Needed 20,000 times a year, this piece leads 314 A rms out of a sealed diode, from an inner copper post to a flexible lead of 35 mm² rope whose end wears a 10 mm copper band. Zero is the ledge on which a thin copper cup rests: the cup's collar has a 12.1 mm bore and must carry the piece on its rim at 2.2 mm, the 8 mm post ends at 11.8 mm with two grooves 1 mm wide and 0.3 mm deep centred 2 and 4.5 mm below its tip, potting reaches 5.5 mm, and the lead must be free to bend by 35 mm. The lead and the piece itself pull outward with 1 kN, which the post and not the cup must take, and damp creeping along the strands must not get into the diode.

Soft oxygen-free copper can be squeezed onto both neighbours. Turned from bar and drilled from each end, it keeps a solid 1.5 mm web between the sockets, which stops moisture from the strands.

A 12 mm spigot enters the cup's collar, and a 14.5 mm foot stands on its rim. The shape is as set: above the foot the wall is swaged round to 13 mm outside and 7.4 mm inside, so copper fills the post's grooves and takes the 1 kN. A gap of 1.2 mm stays over the post's tip.

The last 11 mm are crimped six-sided, 11.5 mm across flats, round band and strands, leaving about 60 mm² of copper wall. Two small ridges, 13.8 mm across, mark where the dies part. The piece ends at 25.5 mm.

CAD program (CadQuery, mm):

```python
"""Terminal. As set: swaged round into the post's grooves, crimped six-sided on the lead."""

import cadquery as cq

HEX_T = 12.5
CAN_H = 29.5
RING_T = 1.5
SEAL_DEPTH = 4
CUP_H = 2.2
RESIN_DROP = 0.3
TERMINAL_D, TERMINAL_OUT, CRIMP_AF, CRIMP_L, CRIMP_RAMP = 13, 21.5, 11.5, 11, 0.8
FLASH_W, FLASH_T = 13.8, 1  # ridges where the crimping dies part
FOOT_D, FOOT_RAMP, SPIGOT_D = 14.5, 0.8, 12  # the unswaged foot stands on the cup's collar
POST_SOCKET, WEB_T, TIP_GAP = 8.7, 1.5, 1.2  # the socket before swaging, the web, and the room over the post
SWAGED_D = 7.4  # the stem in the swage, which takes 15% off the section of both
GROOVES, GROOVE_W, GROOVE_DEPTH = (2, 4.5), 1, 0.3  # from the post's tip; the swage fills them
ROPE_D = 8.2  # 35 mm2; the crimp presses its end and the band solid to the same size
Z_CAN = HEX_T + RING_T
Z_TOP = Z_CAN + CAN_H
Z_CUP = Z_TOP - SEAL_DEPTH
Z_LEAD = Z_TOP + TERMINAL_OUT
Z_WEB = Z_LEAD - CRIMP_L - WEB_T
TERMINAL_L, FOOT_L, POST_SOCKET_L = Z_LEAD - Z_CUP, SEAL_DEPTH - RESIN_DROP, Z_WEB - Z_CUP

foot, swage, floor = FOOT_D / 2, FOOT_L + FOOT_RAMP, TERMINAL_L - CRIMP_L
terminal = (
    cq.Workplane("XZ")
    .polyline([(POST_SOCKET / 2, 0), (SPIGOT_D / 2, 0), (SPIGOT_D / 2, CUP_H), (foot, CUP_H), (foot, FOOT_L),
               (TERMINAL_D / 2, swage), (TERMINAL_D / 2, TERMINAL_L), (0, TERMINAL_L), (0, POST_SOCKET_L),
               (SWAGED_D / 2, POST_SOCKET_L), (SWAGED_D / 2, swage), (POST_SOCKET / 2, FOOT_L)])
    .close()
    .revolve(360, (0, 0), (0, 1))
)
ribs = (
    cq.Workplane("XZ")
    .pushPoints([(SWAGED_D / 2, POST_SOCKET_L - TIP_GAP - drop) for drop in GROOVES])
    .rect(2 * GROOVE_DEPTH, GROOVE_W)
    .revolve(360, (0, 0), (0, 1))
)
terminal = terminal.union(ribs)

# the crimp's flats, each with the die's lead-in
flat = (
    cq.Workplane("YZ")
    .polyline([(TERMINAL_D / 2 + 0.1, floor), (FOOT_D / 2, TERMINAL_L), (CRIMP_AF / 2, TERMINAL_L),
               (CRIMP_AF / 2, floor + CRIMP_RAMP)])
    .close()
    .extrude(TERMINAL_D / 2, both=True)
)
for k in range(6):
    terminal = terminal.cut(flat.rotate((0, 0, 0), (0, 0, 1), 60 * k))

flash = (
    cq.Workplane("XY", origin=(0, 0, floor))
    .box(FLASH_W, FLASH_T, CRIMP_L, centered=(True, True, False))
    .rotate((0, 0, 0), (0, 0, 1), 60)
)
rope = cq.Workplane("XY", origin=(0, 0, floor)).circle(ROPE_D / 2).extrude(CRIMP_L)

result = terminal.union(flash).cut(rope)
```
